One latch holds two battery modules in an underwater vehicle and must free both by hand, without tools. Datum is an M5 stud midway between the modules' round end caps, which are 108 mm across with centres 63 mm to either side. Each cap's edge has a notch of 11.2 mm radius round the stud, for a post that ends 0.6 mm below the caps' faces. The stud stands 13 mm above those faces and must also take a spring washer, 0.5 mm when pressed, and a 6.2 mm lock nut. Each module can push outward with 40 N when the vehicle is stood on end. Sea water and gloves; 40 vehicles a year, one latch each.

The caps' edges are 9 mm from the stud. A bar 16 mm wide reaches only 8 mm when turned in line with the gap, so both modules slide past it with 1 mm to spare. Turned across, its 52 mm length covers each cap from the notch at 11 mm out to 26 mm.

The stud sets the thickness: 13 − 0.5 − 6.2 leaves 6.3 mm, so the bar is 6 mm. With 40 N at about 18.6 mm, the section beside the 5.5 mm hole sees 744 / ((16 − 5.5) × 6² / 6) = 12 MPa. PA12 holds some 45 MPa, and it neither corrodes nor scratches the caps.

At one per vehicle, it is sintered in the same batches as other nylon parts. The ends are round and the upper edge has a 2 mm radius, so a glove can push it without catching.

The part in build123d (millimetres):

```python
"""Battery latch. z runs outward along the stud's axis; z = 0 lies 10 mm below the caps' faces, on which the bar rests."""

from build123d import *

EDGE_R = 2  # on the bar's upper edge
CLEAR = {2: 2.4, 3: 3.4, 4: 4.5, 5: 5.5, 6: 6.6, 8: 9, 10: 11, 12: 13.5}
BATTERY_CAP_T = 10
LATCH_TOP = BATTERY_CAP_T + 6

with BuildPart() as latch:
    with BuildSketch(Plane.XY.offset(BATTERY_CAP_T)):
        SlotOverall(52, 16)
    extrude(amount=LATCH_TOP - BATTERY_CAP_T)
    fillet(latch.edges().group_by(Axis.Z)[-1], EDGE_R)
    Hole(CLEAR[5] / 2)

result = latch.part
```
